Two taper roller bearings carry a robot's main joint, and their preload is set by what lies behind one outer ring. That ring is 165 mm across and sits in a 164.91 mm bore. Its back face reaches inward to 151.5 mm diameter. The shoulder it faces runs in to 140 mm, and is broken by two 16 mm round notches on a 148 mm circle, through which a puller's hooks must catch this piece and push the ring out. At each assembly the gap between ring and shoulder is measured, and comes out between 0.7 and 1.3 mm. The piece must fill it and add 0.08 mm of preload. It runs in gear oil under an estimated thrust of up to 20 kN. A year's output takes 3,000.

Every joint needs its own thickness, between 0.78 and 1.38 mm. I cut flat rings from 1.5 mm spring steel, so that even the thickest still has 0.12 mm to grind away, and grind each one to its measured gap plus 0.08. The nominal ring is 1.08 mm thick.

The outside is 164.4 mm, which drops into the bore with 0.5 mm to spare. The 153 mm bore keeps the ring's inner edge under the bearing's back face, which starts at 151.5. It also leaves the puller's hooks over 5 mm of metal to catch in the notches.

The face measures π/4 × (164.4² − 153²) = 2,840 mm², so 20 kN presses it with 7 MPa. The steel is there to stay flat and keep its ground size, since strength isn't the issue.

The part in CadQuery (millimetres):

```python
"""Large shim."""

import cadquery as cq

CUP_OUTSIDE = 165  # 32924
SHIM = 1
PRELOAD = 0.08


def cup_shim(outside):
    return outside - 12, outside - 0.6, SHIM + PRELOAD


def make_ring(bore, outside, width):
    return cq.Workplane("XY").circle(outside / 2).circle(bore / 2).extrude(width)


result = make_ring(*cup_shim(CUP_OUTSIDE))
```
